- Body of a slide-in unit for the centre bays of a disk shelf. The same part must serve an I/O module and an empty blank.
- Datum: foot of the unit's rear face, on its middle line; y out to the rear, z up.
- Bay: partitions 216 mm apart. The unit is 38.4 mm high, and its nose stands at y −284.
- A separate cover, 1 mm thick, closes top and rear face.
- At the nose: a plug 56 x 10 mm at x 40, z 26.6, flanked by 5 mm guide pins 35 mm to each side. Cooling air enters here and partly leaves through the partitions at y −94, −74 and −54, z 15.
- Circuit board, 182 mm wide, underside at z 20, with fixings at (54.5, −14), (−48, −14), (0, −110) and (±80, −262).
- Seating lever: pivot with a 4 mm shank at x −98, y 12, loaded with up to 670 N.
- Lever's catch: fixings at (42, 10) and (92, 10).
- Must earth on the guide pins.
- 80,000 a year.

Earthing, screening and a loaded pivot call for steel. The tray is one sheet of galvanised steel, 1 mm thick, from a progressive die. Floor, sides and nose are folded up, and the sides turn in at the top to form lips for the cover, with four clinch nuts. At 215 mm wide it has 0.5 mm a side in the bay.

The floor runs out past the rear face in two places. One is a lug 24 mm wide for the lever's pivot; the other is a lip 76 mm wide for the catch. At 670 N the pivot's 4 mm shank presses the sheet with 670 / (4 x 1) = 168 MPa, which it bears.

The nose has an opening 0.5 mm larger than the plug all round, and two 5.25 mm holes that fit the guide pins closely. Eleven air openings, 21 x 11 mm, fill the rest, and three in each side match the partitions. Five holes in the floor take pressed-in standoffs. In a blank they stay empty, which costs less than a second die.

The part in FreeCAD (millimetres):

```python
"""Tray."""

import FreeCAD as App
import Part
from FreeCAD import Vector
import math

SIDES = (1, -1)  # right, left
RIVET_HOLE = 3.3
CLINCH_HOLE = 4.2
PIN_HOLE = 5.25
PIN_OFF = 7
STOP_Y = 218
PIVOT_Y = 12
PIVOT_HOLE = 4.1
LUG_W = 24
SIDE_VENTS = (408, 428, 448)
MOD_Y, MOD_W, MOD_H, MOD_T, MOD_PIVOT = 502, 107.5, 38.4, 1, -98
MOD_L = MOD_Y - STOP_Y
COVER_SCREWS = [(s * 99.5, y) for s in SIDES for y in (-30, -254)]
STANDOFFS, STANDOFF_H = [(54.5, -14), (-48, -14), (0, -110), (-80, -262), (80, -262)], 20
BOARD_T = 1.6
BOARD_Z = STANDOFF_H + BOARD_T
IO_PLUG, IO_PLUG_SIZE = (40, BOARD_Z + 5), (56, 10)
CATCH_RIVETS = [(42, 10), (92, 10)]

X, Y, Z = Vector(1, 0, 0), Vector(0, 1, 0), Vector(0, 0, 1)


def block(width, y, z, x=0):
    """Block centred on x, between two values on y and z."""
    return Part.makeBox(width, y[1] - y[0], z[1] - z[0], Vector(x - width / 2, y[0], z[0]))


def rounded(box, axis, radius):
    """Box with its four edges along an axis filleted."""
    edges = [e for e in box.Edges if abs(e.tangentAt(e.FirstParameter).dot(axis)) > 0.99]
    return box.makeFillet(radius, edges)


def pins(at, size):
    """Places of the two guide pins that flank a plug."""
    return [(at[0] + s * (size[0] / 2 + PIN_OFF), at[1]) for s in SIDES]


t, h = MOD_T, MOD_H - MOD_T
length = (-MOD_L, -2.2)

# Floor, sides and top flanges; the inside bend radius is one thickness
tray = rounded(block(2 * MOD_W, length, (0, h)), Y, 2 * t)
tray = tray.cut(rounded(block(2 * (MOD_W - t), length, (t, h - t)), Y, t))
tray = tray.cut(block(2 * (MOD_W - 14), length, (h - t, h)))
tray = tray.fuse(block(2 * (MOD_W - 3), (-2.2, 2), (0, t)))
tray = tray.cut(block(2 * (MOD_W - 2.5), (-MOD_L, 3 - MOD_L), (0, t)))

# Front wall, bent up from the floor
x = 4 - MOD_W
bend = Vector(x, 2 * t - MOD_L, 2 * t)
diagonal = Vector(0, -math.sqrt(0.5), -math.sqrt(0.5))
p1 = Vector(x, 3 - MOD_L, 0)
p2 = Vector(x, 2 * t - MOD_L, 0)
p3 = Vector(x, -MOD_L, 2 * t)
p4 = Vector(x, -MOD_L, h - 1.5 * t)
p5 = Vector(x, t - MOD_L, h - 1.5 * t)
p6 = Vector(x, t - MOD_L, 2 * t)
p7 = Vector(x, 2 * t - MOD_L, t)
p8 = Vector(x, 3 - MOD_L, t)
profile = Part.Wire([
    Part.LineSegment(p1, p2).toShape(),
    Part.Arc(p2, bend + diagonal * (2 * t), p3).toShape(),
    Part.LineSegment(p3, p4).toShape(),
    Part.LineSegment(p4, p5).toShape(),
    Part.LineSegment(p5, p6).toShape(),
    Part.Arc(p6, bend + diagonal * t, p7).toShape(),
    Part.LineSegment(p7, p8).toShape(),
    Part.LineSegment(p8, p1).toShape(),
])
front = Part.Face(profile).extrude(Vector(2 * (MOD_W - 4), 0, 0))
tray = tray.fuse(front)

# Cover screws and side vents
cuts = [Part.makeCylinder(CLINCH_HOLE / 2, t, Vector(x, y, h - t)) for x, y in COVER_SCREWS]
for y in SIDE_VENTS:
    vent = block(2 * MOD_W, (y - MOD_Y - 8, y - MOD_Y + 8), (8, 22))
    cuts.append(rounded(vent, X, 2))

# Pivot lug and catch tab
lug = rounded(block(LUG_W, (-2.5, 18.5), (0, t), MOD_PIVOT - 6.5 + LUG_W / 2), Z, 4)
tab = rounded(block(76, (-2, 18), (0, t), 64), Z, 2)
tray = tray.fuse(lug).fuse(tab).removeSplitter()

# Holes in the floor
for points, diameter in (
    ([(MOD_PIVOT, PIVOT_Y)], PIVOT_HOLE),
    (CATCH_RIVETS, RIVET_HOLE),
    (STANDOFFS, CLINCH_HOLE),
):
    cuts += [Part.makeCylinder(diameter / 2, t, Vector(x, y, 0)) for x, y in points]

# Plug, guide pins and air inlets in the front wall
wall = (-MOD_L, t - MOD_L)
u, v = IO_PLUG
plug_w, plug_h = (s + 1 for s in IO_PLUG_SIZE)
cuts.append(rounded(block(plug_w, wall, (v - plug_h / 2, v + plug_h / 2), u), Y, 0.5))
for u, v in pins(IO_PLUG, IO_PLUG_SIZE):
    cuts.append(Part.makeCylinder(PIN_HOLE / 2, t, Vector(u, -MOD_L, v), Y))
inlets = [(u, 11.5) for u in range(-87, 88, 25)] + [(u, 27) for u in range(-87, 0, 25)]
for u, v in inlets:
    cuts.append(rounded(block(21, wall, (v - 5.5, v + 5.5), u), Y, 2))

result = tray.cut(cuts).removeSplitter()
Part.show(result)
```
